- This part holds two steel plates apart at the back of a linear motor's track, and so sets the magnet gap.
- Measure x from the left end, y forward from the plates' back edge, z from the lower plate.
- Plates: 504 mm long, inner faces 30 mm apart within 0.02 mm.
- Magnets on both plates stand 7.8 mm high and end at y = 34. They must not lose flux into this part.
- A moving blade, 12.6 mm thick and centred in height, reaches back to y = 22.5 along the whole length. It needs 0.9 mm above and below.
- At y = 12: M6 screws enter 12.5 mm from each plate at x = 18, 70, 122, 174, 226, 278, 330, 382, 434, 486. M6 mounting screws pass through at x = 44, 148, 252, 356, 460. 6 mm dowels pass through at x = 200 and 408.
- The plates are pulled together by 2.8 kN, centred at y = 69.5.
- 300 a year, indoor use.

Steel this close to the magnets would draw flux from their ends, so the spacer is 6061-T6, milled from bar and anodised. Its 30 mm height is the gap's reference, and both clamping faces get a fine finishing pass.

It is 31 mm wide, which keeps it 3 mm behind the magnets. The blade's edge would run into that width, so a groove 14.4 mm high and 10 mm deep takes it, with 0.9 mm above and below and 1.5 mm behind. I don't count on the 7.8 mm lips that remain to carry the plates.

The pull then pries about the groove's floor, 9 mm in front of the screws: 280 × 48.5 / 9 = 1.5 kN a screw. Each screw hole is drilled through once and tapped 14.5 mm from both faces, so 12.5 mm of screw gets full thread from either side. The mounting screws have 7 mm clearance holes.

The model, in FreeCAD:

```python
"""Spacer. Here y runs backward from its front face, so it is 31 mm less the brief's y."""

import FreeCAD as App
import Part
from FreeCAD import Vector

POLE = 21
POLES = 24
TRACK_L = POLES * POLE  # both yokes, both rows and the spacer
TRACK_W = 105
MAGNET_T = 8
BOND = 0.1  # epoxy under a magnet; glass beads in it set the thickness
SEAT_DEPTH = 0.3
ROW_H = MAGNET_T + BOND - SEAT_DEPTH
GAP = 14.4  # between the magnet rows
SPACER_W = 31
SPACER_H = GAP + 2 * ROW_H
GROOVE_DEPTH = 10  # the forcer's free edge runs in it
SPACER_Y = TRACK_W - SPACER_W
HOLE_Y = TRACK_W - 12
HOLE_STEP, HOLE_GROUPS = 26, 5
MOUNT_XS = [TRACK_L / 2 + 4 * HOLE_STEP * (k - HOLE_GROUPS // 2) for k in range(HOLE_GROUPS)]
SCREW_XS = [x + side * HOLE_STEP for x in MOUNT_XS for side in (-1, 1)]
M6, M6_CORE, M6_CLEAR = 6, 5, 7
SPACER_TAP_DEPTH = 14.5
LEAD_IN = 0.5
DOWEL_D = 6
BETWEEN_GROUPS_XS = [x + 2 * HOLE_STEP for x in MOUNT_XS[:-1]]
DOWEL_X, DOWEL_SLOT_X = BETWEEN_GROUPS_XS[1::2]

y = HOLE_Y - SPACER_Y
spacer = Part.makeBox(TRACK_L, SPACER_W, SPACER_H)
spacer = spacer.cut(Part.makeBox(TRACK_L, GROOVE_DEPTH, GAP, Vector(0, 0, ROW_H)))

holes = [Part.makeCylinder(M6_CLEAR / 2, SPACER_H, Vector(x, y, 0)) for x in MOUNT_XS]
holes += [Part.makeCylinder(M6_CORE / 2, SPACER_H, Vector(x, y, 0)) for x in SCREW_XS]
holes += [Part.makeCylinder(DOWEL_D / 2, SPACER_H, Vector(x, y, 0)) for x in (DOWEL_X, DOWEL_SLOT_X)]
spacer = spacer.cut(holes)

sink_r = DOWEL_D / 2 + LEAD_IN
for z, into in ((SPACER_H, Vector(0, 0, -1)), (0, Vector(0, 0, 1))):  # tapped and chamfered from both sides
    ends = [Part.makeCylinder(M6 / 2, SPACER_TAP_DEPTH, Vector(x, y, z), into) for x in SCREW_XS]
    ends += [Part.makeCone(sink_r, 0, sink_r, Vector(x, y, z), into) for x in (DOWEL_X, DOWEL_SLOT_X)]
    spacer = spacer.cut(ends)

result = spacer
Part.show(result)
```
